A vacuum pot of steel pipe, 426 mm outside and 414 mm inside, has a 25 mm hole drilled radially 60 mm above its foot, where this part provides a female G1/4 port for draining washings or for a second pump line. From outside it takes a nipple with 15 mm of thread below a 19 mm hexagon, on a bonded seal 22 mm across and 1.5 mm thick, tightened to 10 N m; a hose may tug the nipple's end sideways with 150 N, 15.5 mm from the seal's seat. Inside, a pail up to 350 mm wide is lowered past it and must not catch, so the part stays more than 175 mm from the pot's axis; it meets resin vapour and silicone splashes, and 300 are needed a year.

The pail decides the shape inside the pot, and the seal decides it outside. I turn the socket from S235 bar, which welds well to the pipe.

Inside, the flange is a cone 32 mm across at the wall and 6 mm high. A pail that touches it slides along the slope instead of hanging on a step. The tip stays 200 mm from the pot's axis. The weld runs round the cone's edge, on the vacuum side, so no crevice there traps air.

The 24.5 mm spigot passes through the wall, and its end is spot-faced 22.5 mm across and 0.5 mm deep. This centres the 22 mm seal. The seat lies 0.9 mm outside the pipe, so the seal rests on a flat face clear of the curved wall.

From seat to tip the thread is 13.5 mm long. The nipple's 15 mm, less 1.5 mm of seal, ends flush with the tip. Thread and spot face are cut after welding, which would distort them.

The port doesn't empty an upright pot. The pot's floor is 10 mm above its foot and the lower edge of the nipple's 8 mm bore is at 56 mm, so washings stay 46 mm deep, about 6 litres. The pot must be tipped toward the port to drain most of them. At 30° about 0.4 litres still lie in the corner below the port, and these must be wiped out. No straight bore through this hole cures that, as even the hole's lower edge is 37.5 mm above the floor. A hole 40 mm above the foot would leave 26 mm, 3.5 litres, in an upright pot and about 0.1 litres at 30°. The same socket would fit it, with 14 mm between cone and floor for the welds. The brief sets the height at 60 mm, so I ask the lead engineer to choose: keep it and wipe out the 0.4 litres, or lower the hole to 40 mm, which I'd prefer. The pot must be tipped either way.

The model, in build123d:

```python
"""Wall socket. Its flange, inside the pot, is a cone that a pail slides past.

Z runs along the port and points out of the pot; z = 0 is where the flange seats on the wall, 206.4 mm from the pot's axis.
"""

from build123d import *

G14 = 13.16
PLATE = 5
WALL = 6
LID_T = 6
SOCKET_D = 18
SOCKET_FLANGE = 23
BREAK = 0.3
BOSS_D = 24.5
SPOT_D = 22.5
SPOT_DEPTH = 0.5
WALL_SPIGOT = 8
CONE_D = 32
CONE_H = 6
LIGHT_BOSS = 14
VALVE_SPIGOT = LID_T + 3
SOCKETS = {name: [(d / 2 - BREAK, spigot), (d / 2, spigot - BREAK), (d / 2, 0), (flange_d / 2, 0), (flange_d / 2, along - flange), (flange_d / 2 - across, -flange)]
           for name, d, spigot, flange_d, flange, across, along in (
               ("Wall socket", BOSS_D, WALL_SPIGOT, CONE_D, CONE_H, 7.5, CONE_H - BREAK),
               ("Light socket", SOCKET_D, WALL, BOSS_D, LIGHT_BOSS, BREAK, BREAK),
               ("Lid socket", SOCKET_D, LID_T + PLATE, SOCKET_FLANGE, PLATE, BREAK, BREAK),
               ("Valve socket", SOCKET_D, VALVE_SPIGOT, SOCKET_FLANGE, PLATE, BREAK, BREAK))}


def section(points):
    """Half the section of a round piece, from (radius, z) corners."""
    with BuildSketch(Plane.XZ) as half:
        Polygon(*points, align=None)
    return half.sketch


def solid_section(outline):
    return section([(0, outline[0][1]), *outline, (0, outline[-1][1])])


name = "Wall socket"
bore = G14
spot_z = WALL_SPIGOT

with BuildPart() as socket:
    revolve(solid_section(SOCKETS[name]))
    Hole(bore / 2)
    if spot_z:
        with Locations((0, 0, spot_z)):
            Cylinder(SPOT_D / 2, 2 * SPOT_DEPTH, mode=Mode.SUBTRACT)

result = socket.part
```
